- One piece is to hold the pilot's camera and two head lamps on the nose of a spraying drone, looking straight ahead.
- Datum: the camera's axis where it meets the flat nose panel.
- Camera: 16 mm across, 23 mm long, lead at the back. Lamps: 20 mm across, 19.5 mm long, 38 mm to each side.
- The panel has an M4 nut 20 mm to each side, at camera height.
- Behind camera and lamps, leads leave the panel through rubber grommets whose flanges are 18 mm across and stand 2 mm proud.
- A push button and a pilot lamp limit the width to 95 mm on each side; plate edges leave 27 mm below the datum and 37 mm above it.
- Rain, spray, daily hosing and engine vibration.
- Yearly need: 100.

Three stepped bores meeting lead passages from behind suit powder printing in PA12, which needs no supports and, at 100 a year, no mould.

The body is 104 mm wide and 28 mm deep. Its sides taper by 3°, and the front edges are rounded. The camera sits in a 16.5 mm bore and the lamps in 20.5 mm bores, with room for adhesive. Each stops on a shoulder where a 14 mm lead passage begins, so its depth is set without a gauge. Recesses 19 mm across and 2.5 mm deep swallow the grommets' flanges, and the back lies flat on the panel.

Two M4 screws go in from the front through 8.4 mm wells and clamp on 5 mm of nylon. Between each well and the lamp bore 3.5 mm remain. A 24 mm snout surrounds the camera, and a brow 52 mm wide stands above it.

The part in build123d (millimetres):

```python
"""Camera housing. Its z points forward from the nose panel."""

import math
from build123d import *

CAMERA_LAMP_X = 38
CAMERA_SCREWS = [(-20, 0), (20, 0)]
CAMERA_SEAT = 5
HEAD_ROOM = 8
GROMMET_HOLE = 14  # lugs and plugs pass it
CLEAR = {3: 3.4, 4: 4.5, 5: 5.5, 6: 6.6}
Z = Vector(0, 0, 1)
UP = (Align.CENTER, Align.CENTER, Align.MIN)
CUT = Mode.SUBTRACT


def facing(point, way):
    """A place at the point whose z looks that way."""
    return Plane(origin=point, z_dir=way).location


def rod(points, way, d, length, mode=Mode.ADD):
    """Cylinders that start at the points and run that way."""
    with Locations(*[facing(p, way) for p in points]):
        Cylinder(d / 2, length, align=UP, mode=mode)


def hole(points, way, d, depth):
    rod(points, way, d, depth, CUT)


def level(points, z):
    return [(x, y, z) for x, y in points]


def joined(runs):
    """A face from arcs (three points) and corners (one point), with lines between them."""
    edges = []
    for run, after in zip(runs, runs[1:] + runs[:1]):
        if len(run) == 3:
            edges.append(Edge.make_three_point_arc(*run))
        if (run[-1] - after[0]).length > 1e-6:
            edges.append(Edge.make_line(run[-1], after[0]))
    face = Face(Wire(edges))
    return face if face.normal_at().Z > 0 else -face


def outline(*points):
    """A polygon through (x, y) or (x, y, corner radius)."""
    at, runs = [Vector(p[0], p[1]) for p in points], []
    for k, p in enumerate(points):
        if len(p) == 2:
            runs.append([at[k]])
            continue
        a, b = (at[k - 1] - at[k]).normalized(), (at[(k + 1) % len(at)] - at[k]).normalized()
        half = math.acos(a.dot(b)) / 2
        leg = p[2] / math.tan(half)
        runs.append([at[k] + a * leg, at[k] + (a + b).normalized() * (p[2] / math.sin(half) - p[2]), at[k] + b * leg])
    return joined(runs)


with BuildPart() as housing:
    with BuildSketch():
        add(outline((-52, -15, 12), (52, -15, 12), (52, 14, 6), (42, 27, 6), (-42, 27, 6), (-52, 14, 6)))
    extrude(amount=28, taper=3)
    fillet(housing.edges().group_by(Axis.Z)[-1], 2)
    with BuildSketch(Plane.YZ):
        add(outline((15, 0), (32, 0), (30, 24, 4), (23, 33, 2), (15, 33, 2)))
    extrude(amount=26, both=True)
    rod([(0, 0, 0)], Z, 24, 31)
    hole([(s * CAMERA_LAMP_X, 0, 12) for s in (-1, 1)], Z, 20.5, 20)
    hole([(0, 0, 9)], Z, 16.5, 25)
    for d, depth in ((GROMMET_HOLE, 14), (GROMMET_HOLE + 5, 2.5)):
        hole([(x, 0, 0) for x in (-CAMERA_LAMP_X, 0, CAMERA_LAMP_X)], Z, d, depth)
    hole(level(CAMERA_SCREWS, 0), Z, CLEAR[4] + 0.3, CAMERA_SEAT)
    hole(level(CAMERA_SCREWS, CAMERA_SEAT), Z, HEAD_ROOM + 0.4, 30)

result = housing.part
```
